A plunger pump's valves each need a moving disc that lifts with the flow and drops back to seal, about eleven times a second, in water. Some work upright and some lying on their side.

Heights from the seat's sealing land:
- The land is flat, from 36 to 41 mm in diameter, in hardened stainless steel.
- The guide is a cage with a 45 mm bore, open at four windows.
- A fixed stop, 21.7 mm in diameter, ends at 9 mm. The lift must be at least 5.5 mm.
- A spring, 27.5 mm outside and 24 mm long when free, presses on the disc from a fixed end at 20 mm. Its rate is 4.2 N/mm, and it should give 25 to 35 N with the valve shut.

Shut, the disc holds 35 bar. 3,600 a year.

Strength wants a thick disc, quick closing a light one. I make it a shallow cup: a 3 mm floor with a rim 6 mm high. It weighs about 43 g, where a solid 6 mm disc would weigh 72 g.

If only the outer edge of the land carried it, the floor would see about 1.24 x 3.5 x (20.5 / 3)² = 200 MPa at 35 bar. Hardened stainless 420 bears that. The underside is ground flat to seal.

The 3 mm floor also sets the motion. It leaves 6 mm of lift below the stop, and holds the spring at 17 mm, which gives 29 N.

The rim is the guide. At 44.4 mm it has 0.6 mm of play in the cage, which keeps the disc over the land, also in the valves that lie on their side. It is too low to limit tilting: from corner to corner the disc measures √(44.4² + 6²) = 44.8 mm, less than the 45 mm bore. That is left to the spring, which presses the disc square onto the land, and to the stop, which ends any tilt at about 11° (6 mm of lift over the 31 mm from the land's outer edge to the far side of the stop). The rim's inside widens from 38 to 41 mm, clear of the spring. The lower edge has a small bevel.

The part in OpenSCAD (millimetres):

```openscad
// Valve disc.

$fn = 96;

DISC_T = 3;

// [diameter, z]
DISC_OUT = [[43.4, 0], [44.4, 0.5], [44.4, 6]];
DISC_IN = [[41, 6], [38, DISC_T]];

profile = concat(DISC_OUT, DISC_IN, [[0, DISC_T], [0, 0]]);

rotate_extrude()
    polygon([for (p = profile) [p[0] / 2, p[1]]]);
```
